This carriage carries 5 kg of tooling along a beam. From the table's centre, x along, y across, depths below the table:
tooling takes M5 at (±37.5, ±33) and (±11, ±29). Four rollers, 17 by 8 mm on M5 screws, run at (±25, ±27), 17 deep, under 3 mm spacers. The pair at -y hangs in eccentric bushes centred at x = -24.25 and 25.75: flange 17 by 5, shank 8.96 by 3.7 mm. The beam's ribs are 35 wide, top 12.5 deep, with 6 mm shafts at y = ±16.5, 17 deep. Belt clamps, 20.4 wide up to 11 deep, have heads 29.2 wide, screwed on at x = ±28 by M3 at y = ±3.5 and ±10.5, 6 deep, pulling 540 N outward. Oiled 7 mm felts wipe the shafts at x = ±41.5. A switch flag needs two M2.5 at -y, x = ±4.5, 14.5 deep. The same side also offers three M4, at x = 0 and ±44, 6 deep. Stops meet the ends at x = ±49. Each roller takes 115 N axially. 1,000 a year.

Most of the shape runs straight through, so I extrude it in 6063-T6, 80 mm wide and 22.5 mm high plus stock on the table, which is milled, and saw it to 98 mm. The tunnel over the ribs is 36.2 mm wide, with 7.2 mm round reliefs that clear the shafts by 0.6 mm, and a raised way in its roof passes the belt clamps.

Milling adds the rest. Two pockets across the underside, 20 mm wide, hold the rollers and leave 10 mm of metal above them. The rollers at +y screw straight into that. At -y, 18 mm recesses leave a 4 mm wall for the bushes to clamp, and their flanges end 1 mm below the table.

A notch 21 mm long and 30 mm wide at each end takes a clamp's head, and its end wall has the M3 threads, 8 mm deep, since the belt pulls from below them and pries at the head. The felts go into slots only 5.8 mm wide and hold by their own squeeze. M4 threads in the ends lead oil to them.

CAD program (CadQuery, mm):

```python
"""Carriage. x and y start at the table's centre; z starts at the beam's underside and points up, so the table is at z = 62."""

import cadquery as cq

SIDES = (-1, 1)
PITCH = {2.5: 0.45, 3: 0.5, 4: 0.7, 5: 0.8}
TAP_DRILL = {2.5: 2.05, 3: 2.5, 4: 3.3, 5: 4.2}
RUN_OUT = 2.5  # pitches of drilled hole under a blind thread
EDGE = 0.5  # chamfer on the table's edges, and radius on the underside's
TROUGH_W = 21.6
GUIDE_Y = 16.5
GUIDE_Z = 45
CAR_L = 98
CAR_W = 80
CAR_Z0 = 39.5
CAR_Z1 = 62
DECK_W, DECK_DROP, DECK_Z = 30, 1, 50.5
TUNNEL_W, TUNNEL_RELIEF = 36.2, 7.2
BAY_L, BAY_R = 21, 3
CLAMP_WAY_Z = 51.8  # the deck is raised over the belt clamps
TABLE_HOLES = [(sx * x, sy * y) for x, y in ((37.5, 33), (11, 29)) for sx in SIDES for sy in SIDES]
TABLE_THREAD = 10
SIDE_HOLES, SIDE_HOLE_Z, SIDE_THREAD = (-44, 0, 44), 56, 6
ROLLER_REACH = 10.5
ROLLER_X, ROLLER_Y, ROLLER_POCKET = 25, GUIDE_Y + ROLLER_REACH, 20
ROLLERS = [(sx * ROLLER_X, sy * ROLLER_Y) for sy in SIDES for sx in SIDES]
ROLLER_ROOF = CLAMP_WAY_Z + 0.2
RECESS_D, RECESS_Z = 18, 56
BUSH_BORE = 9
THROW = 0.75
BUSHES = [(x + THROW, y) for x, y in ROLLERS if y < 0]  # the eccentrics stand at the middle of their throw
WIPER_X = 41.5
WIPER_SLOT = 5.8
WIPER_Y = 35.5
WIPER_Z1 = 48.5
NIPPLE_Y = 33
NIPPLE_Z = 44.5
FLAG_SCREW_X = 4.5
FLAG_SCREW_Z = 47.5
FLAG_THREAD = 5
HOLDER_SCREWS, HOLDER_SCREW_Z, HOLDER_THREAD = (-10.5, -3.5, 3.5, 10.5), 56, 8


def facing(at, way):
    """A workplane whose z points along way."""
    return cq.Workplane(cq.Plane(origin=at, xDir=(0, 1, 0) if abs(way[0]) > 0.5 else (1, 0, 0), normal=way))


def drilled_depth(size, depth):
    return depth + RUN_OUT * PITCH[size]


def blind(body, place, points, d, depth):
    return body.copyWorkplane(place).pushPoints(points).hole(d, depth)


def tapped(body, place, points, size, depth):
    body = blind(body, place, points, size, depth)
    return blind(body, place, points, TAP_DRILL[size], drilled_depth(size, depth))


def mirrored_outline(half):
    """An outline that is symmetric about its second axis."""
    return half + [(-a, b) for a, b in reversed(half)]


outline = mirrored_outline([(TROUGH_W / 2, CLAMP_WAY_Z), (TROUGH_W / 2, DECK_Z), (TUNNEL_W / 2, DECK_Z), (TUNNEL_W / 2, CAR_Z0), (CAR_W / 2, CAR_Z0),
                            (CAR_W / 2, CAR_Z1), (DECK_W / 2, CAR_Z1), (DECK_W / 2, CAR_Z1 - DECK_DROP)])
reliefs = (
    cq.Workplane("YZ")
    .pushPoints([(s * GUIDE_Y, GUIDE_Z) for s in SIDES])
    .circle(TUNNEL_RELIEF / 2)
    .extrude(CAR_L / 2, both=True)
)
bays = (
    cq.Workplane("XY", origin=(0, 0, DECK_Z))
    .pushPoints([(s * CAR_L / 2, 0) for s in SIDES])
    .rect(2 * BAY_L, DECK_W)
    .extrude(CAR_Z1 - DECK_Z)
    .edges("|Z")
    .fillet(BAY_R)
)
roller_pockets = (
    cq.Workplane("XY", origin=(0, 0, CAR_Z0))
    .pushPoints([(s * ROLLER_X, 0) for s in SIDES])
    .slot2D(2 * ROLLER_Y + ROLLER_POCKET, ROLLER_POCKET, 90)
    .extrude(ROLLER_ROOF - CAR_Z0)
)
wiper_slots = (
    cq.Workplane("XY", origin=(0, 0, CAR_Z0))
    .pushPoints([(s * WIPER_X, 0) for s in SIDES])
    .slot2D(2 * WIPER_Y + WIPER_SLOT, WIPER_SLOT, 90)
    .extrude(WIPER_Z1 - CAR_Z0)
)

carriage = (
    cq.Workplane("YZ")
    .polyline(outline)
    .close()
    .extrude(CAR_L / 2, both=True)
    .edges("|X")
    .edges("<Z")
    .fillet(EDGE)
    .cut(reliefs)
    .cut(bays)
    .faces(">Z")
    .edges()
    .chamfer(EDGE)
    .cut(roller_pockets)
    .cut(wiper_slots)
)

table = facing((0, 0, CAR_Z1), (0, 0, 1))
carriage = blind(carriage, table, BUSHES, RECESS_D, CAR_Z1 - RECESS_Z)
carriage = blind(carriage, table, BUSHES, BUSH_BORE, CAR_Z1 - DECK_Z)
carriage = blind(carriage, table, [(x, y) for x, y in ROLLERS if y > 0], 5, CAR_Z1 - DECK_Z)
carriage = tapped(carriage, table, TABLE_HOLES, 5, TABLE_THREAD)

side = facing((0, -CAR_W / 2, SIDE_HOLE_Z), (0, -1, 0))
carriage = tapped(carriage, side, [(x, 0) for x in SIDE_HOLES], 4, SIDE_THREAD)
flag = facing((0, -CAR_W / 2, FLAG_SCREW_Z), (0, -1, 0))
carriage = tapped(carriage, flag, [(s * FLAG_SCREW_X, 0) for s in SIDES], 2.5, FLAG_THREAD)

for s in SIDES:
    end = facing((s * CAR_L / 2, 0, NIPPLE_Z), (s, 0, 0))
    carriage = blind(carriage, end, [(sy * NIPPLE_Y, 0) for sy in SIDES], 4, CAR_L / 2 - WIPER_X)
    bay_wall = facing((s * (CAR_L / 2 - BAY_L), 0, HOLDER_SCREW_Z), (s, 0, 0))
    carriage = tapped(carriage, bay_wall, [(y, 0) for y in HOLDER_SCREWS], 3, HOLDER_THREAD)

result = carriage
```
